A drone's battery cover has a notch in its nose edge, where a gloved finger lifts it. The notch would let rain in, so it needs closing from behind while leaving room for the finger.

Datum: centre of the top plate's upper face; y towards the tail, z up.

- Cover: 2 mm ABS, its edge at z = 1.3. The nose wall's outer face is at y = −243 there and leans 8° towards the tail as it rises.
- Notch: 92 mm wide at the edge, 66 mm at the top, 12 mm high.
- Top plate: cut back under the notch to y = −233, 86 mm wide, so that the gloved finger hooks in from below.
- Soft gasket on the plate, 5 mm wide. Behind the notch its centre line runs along y = −228 and returns to the wall at x = ±49. The seal must be unbroken.
- A catch spring stands behind, no nearer than y = −219 when the cover is shut. Its nose is at z = 54, and comes 5 mm forward when the cover releases it. The cover swings up about a hinge at y = 256, z = 13.
- The finger needs at least 12 mm of depth.

100 a year, fixed for good.

In effect the cover's edge has to make a detour round the finger. The hood is a small box, open at the front and below, whose lower edge lies at the same height as the cover's and lands on the middle of the gasket.

It is 100 mm wide and 15 mm high, with 2 mm walls. Inside that leaves 96 mm across, 13 mm of height over the 12 mm notch, and 14 mm from the wall's outer face to the back for the finger, or 12.3 mm at the top of the notch, where the wall has leaned in. The back ends at y = −227, 8 mm short of the spring when shut. As the cover swings up, the back passes the spring's nose at y = −225.3; the released spring reaches −224 at most, so they clear by just over 1 mm, and the hood can't grow deeper. The front edges are cut to the lean of the nose wall, so they meet it all round.

A mould isn't worth its cost for 100 a year, so it is printed solid, standing on its roof, where the open box needs no support. ABS like the cover's lets solvent weld the two together.

The part in CadQuery (millimetres):

```python
"""Notch hood. Its lower edge carries the canopy's rim round behind the finger notch."""

import math

import cadquery as cq

BELLY_Z = 395
PLATE_T, DECK_T = 2.5, 2  # bottom and top plate
WALL_H = 120
FLOOR_Z = BELLY_Z + PLATE_T
ROOF_Z = FLOOR_Z + WALL_H
DECK_Z = ROOF_Z + DECK_T
CANOPY_WALL = 2
GASKET_T = 2
GASKET_SQUEEZE = 0.7
RIM = DECK_Z + GASKET_T - GASKET_SQUEEZE
NOSE = (72, -232, 598)
RIM_NOSE = (73, -243, RIM)
HOOD = (100, 16, 15)  # closes the notch from behind

HOOD_Y = RIM_NOSE[1] + HOOD[1]
HOOD_Z = RIM - DECK_Z


def nose_inside(height):
    """Y of the nose wall's inner face at a height above the rim."""
    run, rise = NOSE[1] - RIM_NOSE[1], NOSE[2] - RIM_NOSE[2]
    return RIM_NOSE[1] + (run * height + CANOPY_WALL * math.hypot(run, rise)) / rise


cavity = (
    cq.Workplane("XY", origin=(0, HOOD_Y - CANOPY_WALL - HOOD[1], HOOD_Z))
    .box(HOOD[0] - 2 * CANOPY_WALL, HOOD[1], HOOD[2] - CANOPY_WALL, centered=(True, False, False))
)

result = (
    cq.Workplane("YZ")
    .polyline([
        (nose_inside(0), HOOD_Z),
        (HOOD_Y, HOOD_Z),
        (HOOD_Y, HOOD_Z + HOOD[2]),
        (nose_inside(HOOD[2]), HOOD_Z + HOOD[2]),
    ])
    .close()
    .extrude(HOOD[0] / 2, both=True)
    .cut(cavity)
)
```
